This small stop sits under the free end of a leaf spring and keeps a tool's latch from sliding back.
- Leaf: 14 mm wide, ending at x = 16.1 with 2.5 mm corner radii. It bends from x = -4.8 and must stay free to bend for at least 17 mm from there. The tab is joined to its flat underside.
- Latch: its heel comes to rest just beyond x = 16.1, with its top 1.2 mm below the leaf. The tab must overlap it by at least 0.6 mm and block it positively, against a push of about 40 N toward -x.
- A cam on the tool rubs the tab's lower face at every release, 5,000 times, at about 10 N.
- Splashed water, no lubrication.
- Quantity: 4,000 a year.

To block the latch rather than merely resist it, the tab needs an upright face. A flat piece cut from sheet has one all round, so no machining is needed. I take 304 stainless, which welds readily to a stainless leaf and stands water.

Thickness sets the overlap: 1.9 mm less the 1.2 mm gap puts 0.7 mm behind the heel.

The outline follows the leaf's end, 14 mm wide with the same 2.5 mm corners, so the edges can be lined up for welding. It starts at x = 12.7 and is 3.4 mm long. That leaves 17.5 mm of leaf free to bend.

The lower edges are rounded by 0.2 mm in tumbling, because the cam slides over them. Tumbling rounds the upper edges as well, though the program leaves them sharp, so the tab is welded through the leaf from above, inside the rounded edge, and not along the seam. The lower face still reaches 0.7 mm behind the heel, but the radius leaves only 0.5 mm of that as upright face, and a larger one would leave less.

CAD program (CadQuery, mm):

```python
"""Catch tab. The second hold on the tool's latch; the face that lies on the leaf is z = 0."""

import cadquery as cq

TAB_X = 12.7
TAB_END_X = 16.1
CATCH_HALF = 7
CATCH_ROUND = 2.5
TAB_T = 1.9
TAB_BREAK = 0.2

tab = (
    cq.Workplane("XY", origin=(TAB_X, 0, -TAB_T))
    .box(TAB_END_X - TAB_X, 2 * CATCH_HALF, TAB_T, centered=(False, True, False))
    .edges("|Z and >X")
    .fillet(CATCH_ROUND)
    .faces("<Z")
    .edges()
    .fillet(TAB_BREAK)
)

result = tab
```
